- Carries 5.4 W from a chip's flat top, 27 x 27, to the flat underside of a larger metal heat sink.
- Temperature drop across it: 3 K at most.
- Two springs press the sink down with 15.4 N in all. The sink rests on nothing else, so this part sets its height; 1 mm is available.
- It has to take up small errors in flatness and tilt, and must not creep out over the chip's edge.
- It is fitted to the sink before the sink goes on the card, and must stay there while the sink is turned over.
- Surroundings: air of up to 55 °C, for years, without service.
- 100,000 a year.

A soft sheet suits this better than grease: it clings to the sink by its own tack, and it fills gaps without being metered out. I choose ceramic-filled silicone of 3 W/mK, cut on a steel-rule die.

At 24 x 24 it stays 1.5 inside the chip's edge all round, which leaves room to spread under pressure. A thickness of 0.5 gives 5.4 × 0.0005 / (3 × 0.000576) = 1.6 K. A 1 mm sheet would take up more tilt, but would drop 3.1 K and miss the limit.

The springs press it with 15.4 / 576 = 0.027 MPa. That is light, so the filler must be a soft grade. The corners have a 1 mm radius, so that they do not catch and lift when the sink is handled.

The model, in CadQuery:

```python
"""Thermal pad."""

import cadquery as cq

PAD = (24, 24, 1)
PAD_T = 0.5
LABEL_T = 0.1


def make_patch(length, width, radius, thickness=LABEL_T):
    """A die-cut label or pad."""
    return (
        cq.Workplane("XY")
        .rect(length, width)
        .extrude(thickness)
        .edges("|Z")
        .fillet(radius)
    )


result = make_patch(*PAD, PAD_T)
```
